A saw frame slides on two columns. At the left one, its guide collar is held by a 10 mm side plate that hangs from the end of the frame's box beam. In a cut the blade's drive, 427 N m on a wheel of 235 mm radius, pushes the frame sideways with up to 1.8 kN. Assume that the collar takes all of it. This part braces the side plate against the beam.

Measure from the inside corner of side plate and beam underside:

- The collar's axis is 74 mm from the side plate. The force acts 152 mm down.
- The collar's back is 14 mm in front of the beam's rear face. The beam's rear wall, 6 mm thick, ends at that face.
- A grease nipple sticks out of the collar's back, 155 mm down, to within 3.5 mm of the same face. A grease gun must reach it from behind.

400 frames a year.

A full rectangle in this corner would be stiffest, but it would bury the grease nipple. So the web is an L.

- **Upper arm, 149 mm along the beam and 64 mm high:** it holds the side plate firmly for its first 64 mm. The 1.8 kN then bends the plate on a lever of 88 mm instead of 152.
- **Leg, 17 mm wide, down to 158 mm:** it stiffens the plate to just past the level of the force. Being narrow, it leaves the nipple open from behind, with 91 mm free above it.
- **30 mm radius in the inner corner:** a cut pushes the frame to the left, so the column presses the collar away from the side plate and squeezes this corner. The radius spreads the stress, which would peak at a sharp corner.
- **10 mm thick, flush with the beam's rear face:** it stands right under the beam's rear wall, which takes the force in its own plane, and it clears the collar by 4 mm.

It is laser-cut from S235, welded in and painted with the frame.

CAD program (FreeCAD, mm):

```python
"""Cheek web, in the machine's coordinates: x to the right, y to the back, z up.

The inside corner of side plate and beam underside is at x = -395, z = 1048, and the beam's rear face at y = 225.
"""

import math

import FreeCAD as App
import Part
from FreeCAD import Vector

BACK = Vector(0, 1, 0)
PLATE = 10
BEAM_HALF, BEAM_Y, BEAM_Z = 395, (45, 225), (1048, 1198)
CHEEK_WEB_X, CHEEK_WEB_Z = (-378, -246), (890, 984)


def outlined(level, outline):
    """A face of corners (u, v) or (u, v, radius)."""
    points = [Vector(corner[0], level, corner[1]) for corner in outline]
    bends = []
    for i, corner in enumerate(outline):
        point = points[i]
        if len(corner) == 2:
            bends.append((point, None, point))
            continue
        radius = corner[2]
        before = (points[i - 1] - point).normalize()
        after = (points[(i + 1) % len(points)] - point).normalize()
        half = before.getAngle(after) / 2
        reach = radius / math.tan(half)
        middle = point + (before + after).normalize() * (radius / math.sin(half) - radius)
        bends.append((point + before * reach, middle, point + after * reach))
    edges = []
    for i, (start, middle, end) in enumerate(bends):
        edges.append(Part.LineSegment(bends[i - 1][2], start).toShape())
        if middle is not None:
            edges.append(Part.Arc(start, middle, end).toShape())
    return Part.Face(Part.Wire(edges))


def slab(outline, span):
    """An outline, seen along the y axis and extruded over the span."""
    return outlined(span[0], outline).extrude(BACK * (span[1] - span[0]))


(leg, end), (foot, low) = CHEEK_WEB_X, CHEEK_WEB_Z
piece = slab([(-BEAM_HALF, foot), (leg, foot), (leg, low, 30), (end, low, 6), (end, BEAM_Z[0]), (-BEAM_HALF, BEAM_Z[0])], (BEAM_Y[1] - PLATE, BEAM_Y[1]))

result = piece
Part.show(result)
```
